The underside of a small servo needs a lid that shuts the electronics in and clamps the lead. Heights are from the lower edge of the case, upward; x and y from its middle, output end at +x.

- Case edge: 38.2 × 18.1 mm outside, wall 0.8 mm.
- Four screws, 1.7 mm with heads 2.8 × 1.0 mm, at (±16.9, ±6.8), enter posts that end at z 1.2. The heads may not stand below the lid.
- Circuit board: underside at z 1.4, with parts and solder beneath. It needs support from below but must not be bent.
- Rubber grommet at the +x end, neck 5.6 × 3.2 mm, centred at z 2.9 under a fixed upper edge at z 4.3. Squeeze it by 0.4 mm.
- The lid may reach 3 mm below the case edge.
- Dust, vibration, 0 to 55 °C.
- 50,000 a year.

Screw clamping sets the shape. The four corners of the plate are cut away, and each head bears on an ear 1.25 mm thick that closes against the post above. The heads then end 0.35 mm above the underside. The plate stops 0.05 mm short of the case edge, so the ears take the clamp load.

The plate is hollowed to a 1.0 mm floor, which leaves 1.8 mm under the board for parts and solder. Three pegs of 1.6 mm support the board and stop 0.15 mm below it, so closing the lid can't bend it.

A rim inside the case wall, with 0.06 mm play, locates the lid and makes a stepped seam against dust. A tongue at the lead end leaves 2.8 mm for the 3.2 mm grommet neck.

It is injection moulded in PBT-GF30. One core forms tray, rim and screw holes, all drawn in one direction.

CAD program (CadQuery, mm):

```python
"""Bottom cover. Heights here are from its underside: the case edge, z 0 in the brief, is at z 1.4 (BASE_TOP)."""

import math
import cadquery as cq

LENGTH = 38.6
WIDTH = 18.5
CORNER_R = 1.5
DRAFT = 0.5  # the walls lean for the mould
SLOPE = math.tan(math.radians(DRAFT))
BASE_TOP = 1.4  # seam over the bottom cover
WALL, THIN_WALL = 1.0, 0.8
SEAM_PLAY = 0.06  # round the rims that register the covers
LUG_BOTTOM = 25.7
DECK_BOTTOM = 18.6
SCREW_PITCH = (33.8, 13.6)
POST_BOTTOM = 2.6
BOARD_GAP = 0.15
NOTCH_R = 1.65  # round each screw head
BASE_R, BASE_GAP = 0.4, 0.05
REST_PLACES, REST_D = [(-16.0, 0.0), (10.5, 6.0), (10.5, -6.0)], 1.6  # pegs under the board
MOTOR_L = 15.0
MOTOR_TOP = DECK_BOTTOM
BOARD_T = 0.8
BOARD_TOP = MOTOR_TOP - MOTOR_L
BOARD_Z = BOARD_TOP - BOARD_T
LEAD_Z = 4.3
NECK_W = 5.6
NECK_H = 3.2
NECK_SQUEEZE = 0.4  # the bottom cover closes the grommet on the lead
SCREW_D = 1.7


def outer_size(z):
    """Length and width of the case at a height; it is widest under the lugs."""
    lean = 2 * SLOPE * abs(z - LUG_BOTTOM)
    return LENGTH - lean, WIDTH - lean


def rounded_block(length, width, radius, z, height, taper):
    """A block with rounded corners from height z, up or down, that narrows by taper on the way."""
    lean = abs(height) * math.tan(math.radians(taper))
    start = cq.Sketch().rect(length, width).vertices().fillet(radius)
    end = cq.Sketch().rect(length - 2 * lean, width - 2 * lean).vertices().fillet(radius - lean)
    return (
        cq.Workplane("XY", origin=(0, 0, z))
        .placeSketch(start, end.moved(cq.Location((0, 0, height))))
        .loft(ruled=True)
    )


def case_block(z, height, taper, inset=0.0):
    """A block from height z with the case's outline at the seam, drawn in by inset."""
    length, width = (size - 2 * inset for size in outer_size(BASE_TOP))
    radius = max(CORNER_R - SLOPE * abs(BASE_TOP - LUG_BOTTOM) - inset, 0.4)
    return rounded_block(length, width, radius, z, height, taper)


def corner_blocks(z, height, radius):
    """Four blocks that wrap the screws by this radius and run out through the corners."""
    block = rounded_block(10, 10, radius, z, height, -1).val()
    return (
        cq.Workplane("XY")
        .rarray(SCREW_PITCH[0] + 2 * (5 - radius), SCREW_PITCH[1] + 2 * (5 - radius), 2, 2)
        .eachpoint(lambda loc: block.moved(loc))
    )


plate_top = BASE_TOP - BASE_GAP
cover = case_block(plate_top, -plate_top, 1).faces("<Z").edges().fillet(BASE_R)
cover = cover.cut(corner_blocks(plate_top, -plate_top, NOTCH_R))

# Rim and screw ears inside the middle case
cover = cover.union(case_block(plate_top, POST_BOTTOM - plate_top, 2, THIN_WALL + SEAM_PLAY))
tray = case_block(POST_BOTTOM, WALL - POST_BOTTOM, 1, 2 * THIN_WALL + 0.1).cut(
    corner_blocks(POST_BOTTOM, WALL - POST_BOTTOM, NOTCH_R + WALL)
)
cover = cover.cut(tray)
screw_hole = cq.Solid.makeCone(SCREW_D / 2 + 0.07, SCREW_D / 2 + 0.1, POST_BOTTOM - plate_top)
cover = cover.cut(
    cq.Workplane("XY", origin=(0, 0, plate_top))
    .rarray(*SCREW_PITCH, 2, 2)
    .eachpoint(lambda loc: screw_hole.moved(loc))
)

# Tongue under the grommet, and pegs under the board
tongue_l = THIN_WALL + 0.3
tongue = (
    cq.Workplane("XY", origin=((outer_size(BASE_TOP)[0] - tongue_l) / 2, 0, plate_top))
    .rect(tongue_l, NECK_W - 0.1)
    .extrude(LEAD_Z - (NECK_H - NECK_SQUEEZE) / 2 - plate_top, taper=1)
)
cover = cover.union(tongue)
peg = cq.Solid.makeCone(REST_D / 2, REST_D / 2 - 0.1, BOARD_Z - BOARD_GAP - WALL)
cover = cover.union(
    cq.Workplane("XY", origin=(0, 0, WALL))
    .pushPoints(REST_PLACES)
    .eachpoint(lambda loc: peg.moved(loc))
)

result = cover
```
